The microscope's stage runs front to back on two beams; design the left one, ten a year. Datum: the tops of the two cross bars it stands on (z 0), midway between them (y 0).

- Bars: 60 mm wide, 25 thick, centred at y ±535; each has two 6.6 mm holes 22 apart and a 6 mm pin between.
- Rail: size 15, 1,100 long, M4 every 60, seat at z 40, located sideways.
- Underneath: two 4 mm plates that keep the saddle square, with M5 holes at y ±70, ±270, ±470 and 6 mm pins at ±120, ±420. They must stay above z −50.
- Inner face: three sensors, M3 at z 28, y −307.5, −48 and 331.5.
- Outer face: read-head bracket, M4 at z 8, y ±8.

The stage puts 160 N on it at mid-span. Sag under that: 0.05 mm at most.

Between the rail seat and the bars' tops there are only 40 mm. A 30 x 40 mm beam would sag 0.37 mm over the 1,070 mm span. So the girder drops between the bars to z −45 and is 85 mm deep there: 160 N then bends it 0.04 mm.

It is milled from 6061 flat bar, 1,130 mm long, and anodised. The notches over the bars start at y ±495, which leaves 10 mm to each bar. Their inside corners have a 9 mm radius for a 16 mm cutter.

A shoulder 2 mm high runs along the outer edge of the top, and the rail is pushed against it. The rail's 19 threads are M4, 12 mm deep.

Each end has two M6 threads and a reamed pin hole from below. The underside has six M5 threads and four pin holes, reamed together with the plates once the saddle is set square. The sensor and bracket threads are blind.

The part in CadQuery (millimetres):

```python
"""Left girder."""

import math
import cadquery as cq

UP = (0, 0, 1)
DOWN = (0, 0, -1)
FRONT = (0, -1, 0)
BACK = (0, 1, 0)
SIDES = (-1, 1)
PITCH = {3: 0.5, 4: 0.7, 5: 0.8, 6: 1, 8: 1.25, 10: 1.5, 12: 1.75, 16: 2, 18: 1}  # M18 is a fine thread
TAP_DRILL = {3: 2.5, 4: 3.3, 5: 4.2, 6: 5, 8: 6.8, 10: 8.5, 12: 10.2, 16: 14, 18: 17}
CORNER_R = 9
DOWEL_L = 16
DOWEL_TIGHT = 5.97
DOWEL_PROUD = 7
REAM_STOCK = 0.2
TABLE_TOP = 785
FIELD = 600
LIMIT = FIELD / 2 + 2
RAIL_W = 15
RAIL_PITCH = 60
GUIDE_H = 28
Y_RAIL_L = 1100
SHOULDER_H = 2
SENSOR_SCREW = 12
SENSOR_EARLY = 2.5  # a sensor trips while the flag's edge is still this far from its middle
X_RAIL_Y = 535
BED_T = 14
BED_TOP = TABLE_TOP + BED_T
FLAG_W = 30
FLAG_SCREWS = 16
SENSOR_REACH = LIMIT + FLAG_W / 2 + SENSOR_EARLY
BAR_W = 60
BAR_T = 25
BAR_Z = BED_TOP - SHOULDER_H + GUIDE_H
GIRDER_T, GIRDER_H, GIRDER_Z, GIRDER_NOTCH_Y, GIRDER_SCREWS = 30, 85, 805, 495, 22
GIRDER_L = 2 * X_RAIL_Y + BAR_W
SHEAR_T = 4
SHEAR_SCREWS_Y = (70, 270, 470)
SHEAR_DOWELS_Y = (120, 420)
Y_SENSOR_Z = 878
Y_SENSORS = (-SENSOR_REACH, -60, SENSOR_REACH)
Y_READER_Z = 858


def span(size, middle=0):
    return middle - size / 2, middle + size / 2


def rail_holes(length):
    count = (length - 12) // RAIL_PITCH + 1
    return [(k - (count - 1) / 2) * RAIL_PITCH for k in range(count)]


def row(way, y, z, xs):
    """Places in a row along x, on a face that looks that way."""
    return cq.Workplane(cq.Plane((0, y, z), (1, 0, 0), way)).pushPoints([(x, 0) for x in xs])


def drilled(body, places, diameter, depth):
    return body.cut(places.circle(diameter / 2).extrude(-depth))


def tapped(body, places, size, depth):
    body = drilled(body, places, size, depth)
    return drilled(body, places, TAP_DRILL[size], depth + math.ceil(3 * PITCH[size]))


def reamed(body, places, diameter, depth, pointed=False):
    pilot, floor = round(diameter) - REAM_STOCK, depth + 2
    body = drilled(body, places, diameter, depth)
    body = drilled(body, places, pilot, floor)
    if pointed:  # by a 118 degree twist drill
        tip = cq.Solid.makeCone(pilot / 2, 0, 0.3 * pilot, cq.Vector(0, 0, -floor), cq.Vector(0, 0, -1))
        body = body.cut(places.eachpoint(lambda place: tip.moved(place), useLocalCoordinates=True))
    return body


def girder():
    """Drawn lying along x, with its outer side toward -y.

    z = 0 is the underside, 45 below the bars' tops; x runs from back to front, so it is the brief's y with the sign changed.
    """
    end, notch, step, top = GIRDER_L / 2, GIRDER_NOTCH_Y, BAR_Z + BAR_T - GIRDER_Z, GIRDER_H + SHOULDER_H
    body = (
        cq.Workplane("XZ")
        .polyline([(-notch, 0), (notch, 0), (notch, step), (end, step), (end, top), (-end, top), (-end, step), (-notch, step)])
        .close()
        .extrude(GIRDER_T / 2, both=True)
        .edges(
            cq.selectors.NearestToPointSelector((-notch, 0, step))
            + cq.selectors.NearestToPointSelector((notch, 0, step))
        )
        .fillet(CORNER_R)
    )
    # the rail lies against the outer shoulder
    body = body.cut(
        cq.Workplane("XY", origin=(-end, -RAIL_W / 2, GIRDER_H))
        .box(GIRDER_L, (RAIL_W + GIRDER_T) / 2, SHOULDER_H, centered=False)
    )
    body = tapped(body, row(UP, 0, GIRDER_H, rail_holes(Y_RAIL_L)), 4, 12)
    body = tapped(body, row(DOWN, 0, step, [x for s in SIDES for x in span(GIRDER_SCREWS, s * X_RAIL_Y)]), 6, 17)
    body = reamed(body, row(DOWN, 0, step, [s * X_RAIL_Y for s in SIDES]), DOWEL_TIGHT, DOWEL_L - DOWEL_PROUD)
    body = tapped(body, row(DOWN, 0, 0, [s * y for s in SIDES for y in SHEAR_SCREWS_Y]), 5, 14)
    return reamed(body, row(DOWN, 0, 0, [s * y for s in SIDES for y in SHEAR_DOWELS_Y]), DOWEL_TIGHT, DOWEL_L - SHEAR_T, pointed=True)


part = girder()
part = tapped(part, row(BACK, GIRDER_T / 2, Y_SENSOR_Z - GIRDER_Z, [-y - SENSOR_SCREW for y in Y_SENSORS]), 3, 7)
part = tapped(part, row(FRONT, -GIRDER_T / 2, Y_READER_Z - GIRDER_Z, span(FLAG_SCREWS)), 4, 10)

result = part
```
